- Forms the sides and back of a biosafety cabinet's gas-tight shell, which works under suction.
- Datum: middle of the back's outer face, at its foot.
- Stand: carries the sides from below; its outer faces are 600 mm to the left and right.
- Floor pan at the foot and filter deck 820.5 mm up: both are welded between the sides. The roof, 1200 mm wide, lies on top at 1493.5 mm.
- Front posts: their rear faces lean back 7°, from 773.5 mm forward at the foot.
- Service couplings, 24 mm in diameter, pass through each side at 392 mm forward, 430 mm up, and at 322 mm forward, 356 mm up.
- Right side only: a welded socket of 17.1 mm bore, 328 mm forward and 1323.5 mm up, admits a screwdriver.
- Loads: 500 Pa when gassed; at most 2970 N of weight.
- Meets ethanol, bleach and fumigant.
- 2,000 a year.

A shell that must hold 500 Pa should have few seams. Sides and back are therefore one sheet with two folds; three separate sheets would add two seams, each 1.49 m long, at the rear corners. The flat blank is about 2.74 × 1.49 m and fits a 3 × 1.5 m sheet.

The material is 304, 1.5 mm thick: it welds well and bears the wiping agents if bleach is rinsed off. Laser and press brake suit 2,000 a year. The inside bend radius is 1.5 mm, one thickness.

Weight is no problem for the thin sides: 2970 / (2 × 773 × 1.5) = 1.3 MPa along their lower edges.

The front edges are cut at 7°, so they meet the posts along their whole height for the seam. The sides are 773.5 mm deep at the foot and 590 mm at the top.

Coupling holes are 24.2 mm, a close fit for welding. The screwdriver's hole is 16 mm, smaller than the socket's bore, so the socket stands wholly on uncut sheet.

The model, in build123d:

```python
"""Wrap."""

from itertools import pairwise
from build123d import *

T = 1.5
T_FRAME = 3
SQUEEZED = 4
SEAL = 20
HALF = 600
DEPTH = 775
SLOPE = 7
HEIGHT = 1495
ROOF = HEIGHT - T
SERVICES = ((-392, 430), (-322, 356))
COUPLING_D = 24
EXHAUST, EXHAUST_AT = (610, 406, 152), (234, -328)  # 24 x 16 x 6 in filter
EXHAUST_Z = ROOF - SQUEEZED - EXHAUST[2]
CHOKE_Z = EXHAUST_Z - SQUEEZED - SEAL - T_FRAME  # underside of the tray that carries the exhaust filter; its rim is as high as the seal is wide
CUT = Mode.SUBTRACT
FRONT = Pos(0, -DEPTH, 0) * Rot(90 - SLOPE, 0, 0)  # plane of the posts' front faces: y runs up the slope, z out of it


def folded(*points, t=T, r=None):
    """Sketches the section of a folded sheet. It lies left of the line through the points; r: inside radii."""
    line = [Vector(p) for p in points]
    left = [(b - a).normalized().rotate(Axis.Z, 90) for a, b in pairwise(line)]
    other = [p + (m + n) * (t / (1 + m.dot(n))) for p, m, n in zip(line, left[:1] + left, left + left[-1:])]
    with BuildSketch() as section:
        Polygon(*line, *other[::-1], align=None)
        for k, radius in enumerate(r or [t] * (len(line) - 2), 1):
            corners = (other[k], line[k]) if left[k - 1].cross(left[k]).Z > 0 else (line[k], other[k])
            for corner, size in zip(corners, (radius, radius + t)):
                fillet(section.vertices().sort_by_distance(corner)[0], size)
    add(section.sketch)


def circles(d, places, mode=Mode.ADD):
    with Locations(*places):
        Circle(d / 2, mode=mode)


with BuildPart() as wrap:
    with BuildSketch():
        folded((HALF, -DEPTH), (HALF, 0), (-HALF, 0), (-HALF, -DEPTH))
    extrude(amount=ROOF)
    split(bisect_by=Plane(FRONT).offset(-T), keep=Keep.BOTTOM)
    with BuildSketch(Plane.YZ):
        circles(COUPLING_D + 0.2, SERVICES)
    extrude(amount=HALF, both=True, mode=CUT)
    with BuildSketch(Plane.YZ):  # a screwdriver reaches the damper here
        circles(16, [(EXHAUST_AT[1], CHOKE_Z + T_FRAME + SEAL / 2)])
    extrude(amount=HALF, mode=CUT)

result = wrap.part
```
